On the left of a quadcopter's nose, this plate guards the flight camera's lens and carries the front corner of the top deck. Take x from the frame's centre plane, y to the tail and z from the bottom plate. M3 screws enter from below at (−17, −72) and (−17, −52) mm, and from above at (−17, −42), where the deck rests at z 32.5 and begins at y −46.

The camera tilts about y −61.5, z 16. Its silicone damper needs a 7.5 mm bore in a wall 2.5 mm thick with its inner face at x −13. A 3 mm lug on the damper, 7.2 mm from the axis, swings from straight ahead to 45 degrees up and must be stopped at both ends. The damper's screw head ends up to 5.5 mm outside that inner face. Propellers sweep to x −25. The deck adds about 4 N; crashes add far more. 500 a year, used in the wet.

Screws enter this plate edgeways, so it needs real thickness and strong threads. I mill it from 7075-T6, 8 mm thick, which leaves 2.5 mm of metal on each side of an M3 thread and 4 mm to the propellers. Threads are 6.3 mm deep.

A pocket from the outside, 5.5 mm deep, leaves the 2.5 mm wall that the damper needs and keeps its screw head at least 2.5 mm below the outer face. Solid blocks remain round the screws.

The rim forms a hoop that reaches 17 mm ahead of the tilt axis and 22 mm above it, so a blow meets metal before a lens that ends inside it. An arc slot 3.4 mm wide guides the lug, and its ends are the stops.

Two windows and a rebate along the inner rim save mass. The outer edge is bevelled, and black anodising protects it from the wet.

The part in build123d (millimetres):

```python
"""Left cage plate. x = 0 is the plane of its screws, 17 mm left of the frame's centre plane; z = 0 is the bottom plate's top."""

import math
from build123d import *

ARM_T = 5
PLATE_T = 2.5
FOOT_H, BAY_H = 12, 25
Z_MIDDLE = FOOT_H + ARM_T
Z_BAY = Z_MIDDLE + PLATE_T
Z_TOP = Z_BAY + BAY_H
M3 = 3
M3_DRILL = 2.5
CAGE_X = 17
CAGE_TOP_SCREW = (CAGE_X, -42)
CAGE_FRONT_SCREW, CAGE_REAR_SCREW = (CAGE_X, -72), (CAGE_X, -52)
CAGE_T, WEB_T = 8, 2.5
CAGE_SEAT = Z_TOP - FOOT_H
CAGE_NOSE, CAGE_CREST = -78.7, 38
HOOP = [(CAGE_NOSE, 19, 14), (-69, 31.5, 18), (-56, CAGE_CREST, 14)]
CAGE = [(-48, 0, 0.5), (-77, 0, 0.5), (-77, 8.5, 4), (CAGE_NOSE, 13, 4), *HOOP, (-47.6, CAGE_CREST, 1), (-47.6, CAGE_SEAT, 1.6),
        (-38, CAGE_SEAT, 1), (-38, 23, 2), (-48, 23, 2), (-53, 18.5, 2), (-53, 13, 2), (-48, 9.5, 1)]
CAGE_REBATE = [(-84, 8.5, 0), (-75.7, 8.5, 1.6), (-75.7, 18, 10), (-67, 29.2, 14), (-55.3, 35, 10), (-43, 35, 0), (-43, 43, 0), (-84, 43, 0)]
CAGE_POCKET = [(-41, 9.5, 0), (-55.5, 9.5, 1), (-55.5, 2.5, 2), (-68.5, 2.5, 2), (-68.5, 9.5, 1), (-73.2, 9.5, 2), (-73.2, 17.2, 8), (-65.3, 27.3, 12),
               (-54.7, 32.5, 5), (-50, 32.5, 2), (-46, 27, 3), (-46, 20.5, 1.6), (-41, 20.5, 0)]
CAGE_WINDOWS = [[(-57.5, 23.5, 2), (-52.5, 23.5, 1.6), (-49.5, 27, 1.6), (-52, 31, 1.6), (-56, 31, 3), (-67.5, 25, 1.6)],
                [(-66.5, 4.2, 1.6), (-57.5, 4.2, 1.6), (-57.5, 8.7, 1.6), (-66.5, 8.7, 1.6)]]
BEVEL_DEPTH, BEVEL_ANGLE, BEVEL_RUN_OUT = 2.5, 30, (-33, -5)
CAGE_THREAD, CAGE_DRILLED = 6.3, 7.3
CAMERA_AXIS = (-61.5, 16)
CAMERA_TILT = 45
DAMPER_BORE = 7.5
LUG_D = 3
LUG_RADIUS = 7.2
TILT_SLOT_W = 3.4
STOP_PLAY = 0.1


def outline(corners):
    """A face through the corners, each rounded by its radius."""
    with BuildSketch() as sketch:
        Polygon(*[(x, y) for x, y, _ in corners], align=None)
        for x, y, radius in corners:
            if radius:
                fillet(sketch.vertices().sort_by_distance((x, y, 0))[0], radius)
    return sketch.sketch


def tapped_hole(thread, drilled):
    """A blind M3 hole that goes in along +z."""
    point = M3_DRILL / 2 / math.tan(math.radians(70))
    with BuildPart() as part:
        with BuildSketch(Plane.XZ):
            Polygon((0, 0), (M3 / 2, 0), (M3 / 2, thread), (M3_DRILL / 2, thread), (M3_DRILL / 2, drilled), (0, drilled + point), align=None)
        revolve(axis=Axis.Z)
    return part.part


def bevel_outline():
    """The hoop's outline, run on past the plate at both ends."""
    back, under = BEVEL_RUN_OUT
    return outline([(CAGE_NOSE, under, 0), *HOOP, (back, CAGE_CREST, 0), (back, under, 0)])


def damper_seat():
    return Pos(*CAMERA_AXIS) * Circle(DAMPER_BORE / 2, mode=Mode.PRIVATE)


def tilt_slot():
    """The arc in which the damper's lug runs; its ends stop the tilt."""
    play = math.degrees((TILT_SLOT_W - LUG_D - STOP_PLAY) / 2 / LUG_RADIUS)
    with BuildSketch() as sketch:
        with Locations(CAMERA_AXIS):
            SlotArc(Edge.make_circle(LUG_RADIUS, start_angle=180 - CAMERA_TILT + play, end_angle=180 - play), TILT_SLOT_W)
    return sketch.sketch


hand = -1

inner, outer = Plane.YZ.offset(-CAGE_T / 2), Plane.YZ.offset(CAGE_T / 2)
with BuildPart() as part:
    extrude(inner * outline(CAGE), CAGE_T)
    with BuildPart(mode=Mode.INTERSECT):
        bevel_root = outer.offset(-BEVEL_DEPTH) * bevel_outline()
        extrude(bevel_root, BEVEL_DEPTH, taper=BEVEL_ANGLE)
        extrude(bevel_root, -CAGE_T)
    extrude(outer * outline(CAGE_POCKET), WEB_T - CAGE_T, mode=Mode.SUBTRACT)
    extrude(inner * outline(CAGE_REBATE), WEB_T, mode=Mode.SUBTRACT)
    with BuildSketch(inner):
        add([*map(outline, CAGE_WINDOWS), damper_seat(), tilt_slot()])
    extrude(amount=WEB_T, mode=Mode.SUBTRACT)
    with Locations((0, CAGE_FRONT_SCREW[1]), (0, CAGE_REAR_SCREW[1]), Location((0, CAGE_TOP_SCREW[1], CAGE_SEAT), (180, 0, 0))):
        add(tapped_hole(CAGE_THREAD, CAGE_DRILLED), mode=Mode.SUBTRACT)
    if hand < 0:
        mirror(about=Plane.YZ, mode=Mode.REPLACE)

result = part.part
```
